Opposite the cam of a 3 t plate clamp, this piece backs the plate and has to lie flat on it. It sits on a 15.8 mm pin between walls 42 mm apart and 7.5 mm thick, in a seat 40 mm wide and of 16.15 mm radius about the pin, which runs from 40° below to 31.5° above the line pointing away from the plate and goes on as tangent flats; the plate's face lies 18 mm in front of the pin, and the piece should rock 9.5° one way and 5° the other. The cam presses with up to 90 kN, between 1 and 12 mm above the pin's height, plate of up to 43 HRC comes in from below and may pull along its face in any direction, and 5,000 a year are needed for outdoor work.

The 90 kN must not go through the pin, which would bend at about 1,770 MPa. So the back is milled to a 16 mm radius that bears in the seat at about 130 MPa, and the hole is 16.5 mm wide, to float on the pin. The back's flanks, at 45° below and 41° above, meet the seat's flats at the two ends of the rocking.

The flat face is about 29 mm tall and reaches further up than down, since the cam presses above the pin. Below it a 25° ramp leads the plate in. Ring-shaped grooves 1.1 mm deep at a 4 mm pitch leave circular ridges about 0.4 mm wide, which hold against a pull in any direction.

At 38 mm wide it keeps 2 mm to each wall. It is forged in 16MnCr5, machined, case hardened to 58 HRC for the hard plate, and blackened.

The model, in CadQuery:

```python
"""Swivel pad."""

from math import asin, atan2, cos, degrees, radians, sin
import cadquery as cq


def polar(radius, angle):
    return cq.Vector(radius * cos(radians(angle)), radius * sin(radians(angle)))


DEEP_DRAFT = 5
STOCK = 1
PAD = [(-16, 14, 5), (-16, -2.5, 5), (-4.5, -27.5, 5), (0, 0, 18.5), (-4, 25, 5)]  # a 25 degree ramp leads the plate onto its face
PAD_FACE = 18
PAD_SIDE = 19
PAD_EDGE = 3
RING_R, RING_DEPTH, RINGS = 2, 1.1, range(4, 25, 4)
PAD_BACK, PAD_FLANKS, PAD_FLANK_LENGTHS, PAD_HOLE = 16, (-45, 41), (32, 32), 16.5


def belt(circles):
    """An outline of arcs of the circles and the tangents between them."""
    runs = []
    for (x0, y0, r0), (x1, y1, r1) in zip(circles, circles[1:] + circles[:1]):
        step = cq.Vector(x1 - x0, y1 - y0)
        out = degrees(atan2(step.y, step.x) + asin((r0 - r1) / step.Length)) - 90
        runs.append((cq.Vector(x0, y0) + polar(r0, out), cq.Vector(x1, y1) + polar(r1, out)))
    start = runs[0][0]
    outline = cq.Workplane("XY").moveTo(start.x, start.y)
    for (_, b), (c, _) in zip(runs, runs[1:] + runs[:1]):
        outline = outline.lineTo(b.x, b.y).tangentArcPoint(c, relative=False)
    return outline.close()


def forged_pad():
    half = belt(PAD).extrude(PAD_SIDE + STOCK, taper=DEEP_DRAFT).faces(">Z").edges().fillet(PAD_EDGE)
    return half.mirror("XY", union=True)


def pad_back():
    """The space behind the pad's back: flank, arc and flank, anticlockwise."""
    low, high = PAD_FLANKS
    a, middle, b = [polar(PAD_BACK, angle) for angle in (low, 0, high)]
    start = a + polar(PAD_FLANK_LENGTHS[0], low - 90)
    end = b + polar(PAD_FLANK_LENGTHS[1], high + 90)
    return (
        cq.Workplane("XY")
        .moveTo(start.x, start.y)
        .lineTo(a.x, a.y)
        .threePointArc((middle.x, middle.y), (b.x, b.y))
        .lineTo(end.x, end.y)
        .lineTo(end.x + 60, end.y)
        .lineTo(start.x + 60, start.y)
        .close()
        .extrude(PAD_SIDE, both=True)
    )


# both sides are milled
milled = cq.Workplane("XY", origin=(-PAD_FACE, 0, 0)).box(600, 600, 2 * PAD_SIDE, centered=(False, True, True))
part = forged_pad().intersect(milled).cut(pad_back())

ring_centre = cq.Vector(-PAD_FACE - RING_R + RING_DEPTH, 0, 0)
part = part.cut(cq.Workplane("YZ", origin=ring_centre).sphere(RING_R))
for radius in RINGS:
    ring = cq.Solid.makeTorus(radius, RING_R, ring_centre, cq.Vector(1, 0, 0))
    part = part.cut(cq.Workplane(obj=ring))

result = part.cut(cq.Workplane("XY").circle(PAD_HOLE / 2).extrude(PAD_SIDE + STOCK, both=True))
```
